A bell crank in a robot's levelling linkage turns on a 30 mm shaft in two taper roller bearings, 30 x 55 x 17, set back to back against a shoulder in the hub. This part sets how far apart their inner rings stand. The outer rings are 7.0 mm apart; the inner rings need between 7.0 and 7.7 mm, fixed at assembly for 0.03 mm of preload. Shim rings of 30 x 36 mm, 0.4 to 1.3 mm thick, are on hand for that. The inner rings' faces are 37 mm across, the cages start beyond 40 mm, and the hub's bore is 48 mm. An end screw clamps the stack with about 15 kN. It runs in grease, and 200 are made a year.

Bearing widths vary too much for a fixed sleeve to give 0.03 mm of preload, so the sleeve stays plain and the shim does the fitting. At 6.5 mm long, it makes 6.9 mm with the thinnest shim and 7.8 mm with the thickest, which covers the whole range asked for.

Its outside is 36 mm, the same as the shim. That stays on the 37 mm ring faces and well clear of the cages. The bore is 30.1 mm, so it slides over the shaft.

It is turned from C45, parted off and faced to length; the end faces are what count. Chamfers of 0.4 mm keep burrs off the bearing rings and leave 223 mm² of contact. There 15 kN gives 67 MPa, so the sleeve keeps its length when the screw is tightened.

CAD program (build123d, mm):

```python
"""Crank preload spacer. With a shim between two cones, inside their cages"""

import math
from types import SimpleNamespace as Sizes
from build123d import *

TAPER = Sizes(bore=30, od=55, w=17, cup=13, cage=1, throat=48, sleeve=36, seal=40, seal_w=7, tight=0.02, grip=0.03)  # 32006, n5 and P7, and its lip seal
PRELOAD_SHIM_T = 0.5
CRANK_SHOULDER = (-157, -164)
HERE = [Location()]


def rounded(corners):
    """A polygon of corners (x, y, r), each rounded by its r."""
    points, edges, ends = [Vector(*c[:2]) for c in corners], [], []
    for k, p in enumerate(points):
        a, b = (points[k - 1] - p).normalized(), (points[(k + 1) % len(points)] - p).normalized()
        cut = (corners[k][2] if len(corners[k]) > 2 else 0) / math.tan(math.radians(a.get_angle(b)) / 2)
        ends.append((p + a * cut, -a, p + b * cut))
    for (start, way, end), after in zip(ends, ends[1:] + ends[:1]):
        edges += [Edge.make_tangent_arc(start, way, end)] if (end - start).length > 1e-6 else []
        edges += [Edge.make_line(end, after[0])] if (after[0] - end).length > 1e-6 else []
    face = Face(Wire(edges))
    return face if face.normal_at().Z > 0 else -face


def spun(profile):
    """A body of revolution about z, from corners (r, z) or (r, z, radius)."""
    return Solid.revolve(rounded(profile).moved(Rot(90, 0, 0)), 360, Axis.Z)


FEATURES = []


def feature(kind, name, places, cutter, mode=Mode.SUBTRACT, **sizes):
    places = [places] if isinstance(places, Location) else places
    FEATURES.append(Sizes(kind=kind, name=name, places=places, **sizes))
    add([cutter.moved(p) for p in places], mode=mode)


def turned(profile):
    feature("turned", "profile", HERE, spun(profile), Mode.ADD, profile=profile)


bore_d = TAPER.bore
od = TAPER.sleeve
length = CRANK_SHOULDER[0] - CRANK_SHOULDER[1] - PRELOAD_SHIM_T
within = 0

a, b, c, collar = bore_d / 2 + 0.05, od / 2, 0.4, within / 2 - 0.5
outside = [(b, 0), (b, 2 * c), (collar, 2 * c)] if within else [(b - c, 0), (b, c)]
with BuildPart() as sleeve:
    turned([(a + c, 0), *outside, *[(r, length - z) for r, z in outside[::-1]], (a + c, length), (a, length - c), (a, c)])

result = sleeve.part
```
